- Carries a lifting link on a crank in a load-carrying robot.
- Datum: the crank's outer face. The crank is 20 mm thick, with a 16 mm H7 bore and a recess in its back, 21 mm wide and 3 mm deep.
- The link is 15 mm thick, has a lined 16 mm bush, and needs 16 mm of pin. It must be kept from sliding off.
- Beyond the datum there are 29 mm of room. Behind the crank a rod swings past at 0.5 mm, so nothing may stand proud there.
- Worst load: 7.6 kN across the pin, 8 mm from the datum, while the link swings about 118 degrees.
- For service the pin must come out through the crank's back.
- 4,000 a year.

The load overhangs, so the seat must take the bending, and not a thread. The pin is pressed in from the back. Its seat is ground to 16.02 mm, and a 20 mm head, 3 mm thick, lies flush in the recess, clear of the passing rod.

The journal is ground to 15.96 mm to run in the bush. At the crank's face it bends with 7.6 kN x 8 mm = 61 N m, or 152 MPa, which quenched and tempered 42CrMo4 bears easily.

The link is kept on by a 1 mm shim and a spring clip. The clip's groove, 12 mm in diameter, starts 17 mm out, beyond the load, so it does not weaken the pin where it matters. The tip ends at 21.4 mm, inside the room given. An M6 thread in the head takes a puller, which draws the pin out the way it went in.

The part in FreeCAD (millimetres):

```python
"""Crank pin. z = 0 is the crank's outer face; the head lies flush in its back, and is tapped for a puller."""

import FreeCAD as App
import Part
from FreeCAD import Vector

CRANK_T = 20
LINK_PIN_D = 16
LINK_PIN_L = 30
LINK_PIN_SEAT = 14
LINK_ROOM = LINK_PIN_L - LINK_PIN_SEAT
CRANK_PIN_HEAD = (20, 3)
CRANK_PIN_P6 = 16.02
CRANK_PIN_END = 3
PULLER_THREAD = 9
SHIM = (16, 22, 1)
CLIP_GROOVE = 12
CLIP_T = 1.3
CLIP_PLAY = 0.1
LEAD_IN = 0.8
FIT = 0.04  # off a shaft or pilot that runs or slips in an H7 bore
CLIP_Z = LINK_ROOM + SHIM[2]
CRANK_PIN_TIP = CLIP_Z + CLIP_T + CLIP_PLAY + CRANK_PIN_END

back = Vector(0, 0, -CRANK_T)

pin = Part.makeCylinder(CRANK_PIN_P6 / 2, CRANK_T, back)
journal = Part.makeCylinder((LINK_PIN_D - FIT) / 2, CRANK_PIN_TIP)  # f7
tip_edges = [e for e in journal.Edges if abs(e.CenterOfMass.z - CRANK_PIN_TIP) < 0.01]
journal = journal.makeChamfer(LEAD_IN, tip_edges)
head = Part.makeCylinder(CRANK_PIN_HEAD[0] / 2, CRANK_PIN_HEAD[1], back)
pin = pin.multiFuse([journal, head]).removeSplitter()

pin = pin.cut(Part.makeCylinder(6 / 2, PULLER_THREAD, back))
pin = pin.cut(Part.makeCylinder(5 / 2, PULLER_THREAD + 2, back))

groove = Part.makeCylinder(LINK_PIN_D, CLIP_T + CLIP_PLAY, Vector(0, 0, CLIP_Z))
groove = groove.cut(Part.makeCylinder(CLIP_GROOVE / 2, CLIP_T + CLIP_PLAY, Vector(0, 0, CLIP_Z)))
pin = pin.cut(groove).removeSplitter()

result = pin
Part.show(result)
```
